Inside each outer wing of a drone, the load moves from a thin outer tube to a thicker inner one. I need the rib that carries it across: about 460 N at 3 g. That makes 240 ribs a year.

At this station the chord is 366 mm, nose-up by 2.6°. With x back from the nose and z up from the flat underside, the wing's outside is 40 mm deep at x = 43, 48 mm at 86, 45 mm at 169, 38 mm at 213 and 31 mm at 249. Skins and glue take 0.85 mm on each face.

The 30 mm inner tube is centred at (86, 21), and the 20 mm outer one at (129, 24). A nose strip fills the first 5 mm. An aileron web, leaning forward at its foot, closes the rear at about x = 290. Foam is poured into the finished wing and must flow past the rib.

The rib works in its own plane, so a flat sheet is enough. I laser-cut it from 3 mm birch plywood. The load bears on the outer tube's hole with 460 / (20.3 × 3) = 7.6 MPa and on the inner one's with 5 MPa, both low for plywood.

The tube holes are 0.3 mm over size for glue. Between them stay 18 mm of wood, and under the inner tube about 5 mm, the narrowest place. The skins glued along the rib's edge support it there.

The outline lies 0.9 mm inside the wing's surface. In front it is cut just behind the nose strip. At the rear it follows the lean of the aileron web, so that the web can be glued flat against it.

Four holes of 16 to 28 mm, each as large as the depth allows with a rim of about 7 mm, let the foam run through. The foam then locks the rib in place.

The part in CadQuery (millimetres):

```python
"""Joiner rib, in the aircraft's own x (forward) and z (up). The brief's datum, nose and flat underside, lies at x = -31.4, z = 530.7; the sheet's middle is at y = 0."""

import math
import cadquery as cq

FOIL_SKIN = 0.7
BOND = 0.15
EDGE = 1.0
PLY = 3
INCIDENCE = 2.6
WING_TOP = (((1.25, 2.4), (5, 4.9), (10, 6.8), (20, 8.9), (30, 9.8), (40, 9.8), (50, 9.2), (60, 8.0)), 72, 11.5)
WING_BOTTOM = (((1.25, 1.6), (5, 2.9), (10, 3.5), (18, 3.8)), 28, INCIDENCE)  # flat and level behind the nose
WING = (WING_TOP, WING_BOTTOM)
SPLIT_Y = 680
TIP_Y = 1716
ROOT_CHORD, TIP_CHORD, WING_Z, TIP_SETBACK, TIP_RISE = 420, 294, 518, 74, 30
AILERON_Y, AILERON_CHORDS = 908, (76, 52)
JOINER = (30, 27, 750)
TIP_TUBE = (20, 17, 840)
MAIN_SPAR = (-117, 552)
TIP_SPAR = ((-160, 898, 550.5), (-160, 1738, 568))
RIB_Y = 1120
# Round holes (x, z, diameter) on the wing's middle line that leave a rim
RIB_HOLES = ((-74, 553, 24), (-200, 553, 28), (-244, 550, 22), (-280, 546, 16))
NOSE_STRIP = 5
HINGE_GAP = 1.2


def sin(degrees):
    return math.sin(math.radians(degrees))


def cos(degrees):
    return math.cos(math.radians(degrees))


def tan(degrees):
    return math.tan(math.radians(degrees))


def foil_side(side, chord, inset, end):
    """One side of an aerofoil, x aft and y outward: its curve from the nose, and the straight run to end."""
    table, straight, angle = side
    slope = tan(angle)

    def height(u):
        return EDGE + (chord - u) * slope

    stations = [0, *(s / 100 for s, _ in table), straight / 100]
    points = [
        cq.Vector(0, 0, 0),
        *(cq.Vector(s * chord / 100, h * chord / 100, 0) for s, h in table),
        cq.Vector(stations[-1] * chord, height(stations[-1] * chord), 0),
    ]
    roots = [s ** 0.5 for s in stations]
    tangents = [cq.Vector(0, points[1].y / roots[1], 0), cq.Vector(1, -slope, 0) * (2 * roots[-1] * chord)]
    curve = cq.Edge.makeSpline(points, tangents, parameters=roots, scale=False)
    runs = [0.12 * k / 18 + 0.88 * (k / 18) ** 2.2 for k in range(19)]
    points = [curve.positionAt(r) + curve.tangentAt(r).cross(cq.Vector(0, 0, 1)) * inset for r in runs]
    tangents = [curve.tangentAt(r) * curve.Length() for r in (0, 1)]
    curve = cq.Edge.makeSpline(points, tangents, parameters=runs, scale=False)
    tail = cq.Vector(end, height(end) - inset * math.hypot(1, slope), 0)
    return curve, cq.Edge.makeLine(points[-1], tail)


def foil(shape, chord, inset, end):
    """The whole section."""
    upper, lower = (foil_side(side, chord, inset, end) for side in shape)
    lower = [edge.rotate(cq.Vector(0, 0, 0), cq.Vector(1, 0, 0), 180) for edge in lower]
    back = cq.Edge.makeLine(upper[1].endPoint(), lower[1].endPoint())
    return cq.Wire.assembleEdges([*upper, back, *lower[::-1]])


def wing_station(y):
    """The plane of the wing's section at y (origin at the nose, x aft, y up) and its chord."""
    out = max(y - SPLIT_Y, 0) / (TIP_Y - SPLIT_Y)
    chord = ROOT_CHORD + (TIP_CHORD - ROOT_CHORD) * out
    nose = (-TIP_SETBACK * out, y, WING_Z + TIP_RISE * out + chord * sin(INCIDENCE) + EDGE * cos(INCIDENCE))
    return cq.Plane(origin=nose, xDir=(-cos(INCIDENCE), 0, -sin(INCIDENCE)), normal=(0, 1, 0)), chord


def aileron_face(y, ahead):
    """The line at y of the fixed face that the aileron is hinged to: a point on it and the direction forward."""
    noses, tails = [], []
    for station_y, own in zip((AILERON_Y, TIP_Y), AILERON_CHORDS):
        plane, chord = wing_station(station_y)
        noses.append(plane.toWorldCoords((chord - own, EDGE + own * tan(WING_TOP[2]))))
        tails.append(plane.toWorldCoords((chord, EDGE)))
    along = (noses[1] - noses[0]).normalized()
    up = along.cross(tails[0] - noses[0]).normalized()
    forward = along.cross(up)
    point = noses[0] + forward * (HINGE_GAP + ahead)
    return point + along * ((y - point.y) / along.y), forward


RIB_INSET = FOIL_SKIN + BOND


def tip_spar_at(y):
    (x, y0, z0), (_, y1, z1) = TIP_SPAR
    return x, z0 + (z1 - z0) * (y - y0) / (y1 - y0)


# The wing's section, inside the skin
plane, chord = wing_station(RIB_Y)
outline = foil(WING, chord, RIB_INSET + 0.05, chord - 24)
rib = cq.Workplane(plane).add(outline.moved(cq.Location(plane))).toPending().extrude(PLY / 2, both=True)

# Room for the strip in the nose
nose = cq.Workplane(plane).rect(2 * (NOSE_STRIP + 0.2), 100).extrude(PLY, both=True)
rib = rib.cut(nose)

# Room for the fixed face ahead of the aileron
point, forward = aileron_face(RIB_Y, PLY + 0.1)
back = (
    cq.Workplane(cq.Plane(origin=point, xDir=(0, 1, 0), normal=(-forward.x, 0, -forward.z)))
    .rect(4 * PLY, 100)
    .extrude(60)
)
rib = rib.cut(back).translate((0, -RIB_Y, 0))

# The glued seats of the tubes, and the round holes
seats = [(*at, tube[0] + 2 * BOND) for at, tube in ((MAIN_SPAR, JOINER), (tip_spar_at(RIB_Y), TIP_TUBE))]
for x, z, d in (*seats, *RIB_HOLES):
    rib = rib.cut(cq.Workplane("XZ").center(x, z).circle(d / 2).extrude(PLY / 2, both=True))

result = rib
```
